Every supply of a robot enters through this panel at the back of its base. It closes a box 260 by 200 mm with corner radii of 22. Measure y from the centreline and z from the foot's underside; the box spans z 5 to 205. Its opening is y ±122, z 13 to 197, with 62 corner radii, and its four M8 screws stand at y ±116, z 20 and 190.

Find places for:
- a power socket: flange 44 × 142, insert 34 × 111, M4 screws 32 × 130 apart;
- a signal socket: flange 44 × 115, insert 34 × 84, screws 32 × 103;
- a battery box: flange 84 × 108, body 78 square, screws 60 × 96;
- inlets threaded M20, M16 and M16, all of 1.5 pitch, with hexagons of 26, 19 and 19.

A cable tray inside hangs on two M6 screws at y ±30, z 24. Plugs are pushed by hand. We build 1,000 robots a year.

The job is to fit six connections into one flat plate, so it is laser cut from mild steel, then tapped and painted.

The two sockets and the battery box stand side by side at z 105, at y −72, −16 and 62. Their flanges are 12 and 14 mm apart, and at least 20 of metal stays between the windows. The signal socket and battery box are shorter than the power socket, so the three inlets fit in a row above them at z 180. The tray's screws pass below, near the bottom edge.

Each window is 0.5 to 1 mm larger all round than the body that enters it.

A thickness of 4 mm lets the M4 screws bite directly: 4 / 0.7 = 5.7 threads, with no nuts to hold inside the box. The inlets' coarser threads get only 4 / 1.5 = 2.7 turns. That is the weak point of a thin plate, and acceptable here because their hexagons bear on the face and the loads are light.

CAD program (CadQuery, mm):

```python
"""Connector panel."""

import cadquery as cq

CLEAR = {6: 6.6, 8: 9}


def grid(us, vs):
    return [(u, v) for u in us for v in vs]


def shifted(points, at):
    return [(u + at[0], v + at[1]) for u, v in points]


def window(width, height):
    return cq.Sketch().rect(width, height).vertices().fillet(3)


BOX_END = -446
PANEL_T = 4
BOX_MID = 105
BOX_BOLTS = grid([-116, 116], [20, 190])
SOCKETS = {"Base socket": ((-72, BOX_MID), 130), "Signal socket": ((-16, BOX_MID), 103)}  # heavy-duty bulkhead housings, sizes 24B and 16B: place, pitch of the screws
BATTERY_AT, BATTERY_SCREWS = (62, BOX_MID), grid([-30, 30], [-48, 48])
BULKHEADS = {"Belt power inlet": ((-28, 180), 20), "Bus inlet": ((6, 180), 16), "Air inlet": ((36, 180), 16)}
TRAY_SCREWS = grid([-30, 30], [24])


def socket_screws(at, pitch):
    return shifted(grid([-16, 16], [-pitch / 2, pitch / 2]), at)


panel = (
    cq.Workplane("YZ", origin=(BOX_END, 0, 0))
    .pushPoints([(0, BOX_MID)])
    .rect(260, 200)
    .extrude(-PANEL_T)
    .edges("|X")
    .fillet(22)
)

# box screws
panel = panel.pushPoints(BOX_BOLTS).hole(CLEAR[8])

# cable tray
panel = panel.pushPoints(TRAY_SCREWS).hole(CLEAR[6])

# inlets
for at, d in BULKHEADS.values():
    panel = panel.pushPoints([at]).hole(d)

# socket windows
for at, pitch in SOCKETS.values():
    panel = panel.pushPoints([at]).placeSketch(window(36, pitch - 17)).cutBlind(-PANEL_T)

# battery window
panel = panel.pushPoints([BATTERY_AT]).placeSketch(window(79, 79)).cutBlind(-PANEL_T)

# sockets, battery box
screws = [p for socket in SOCKETS.values() for p in socket_screws(*socket)] + shifted(BATTERY_SCREWS, BATTERY_AT)
panel = panel.pushPoints(screws).hole(4)

result = panel
```
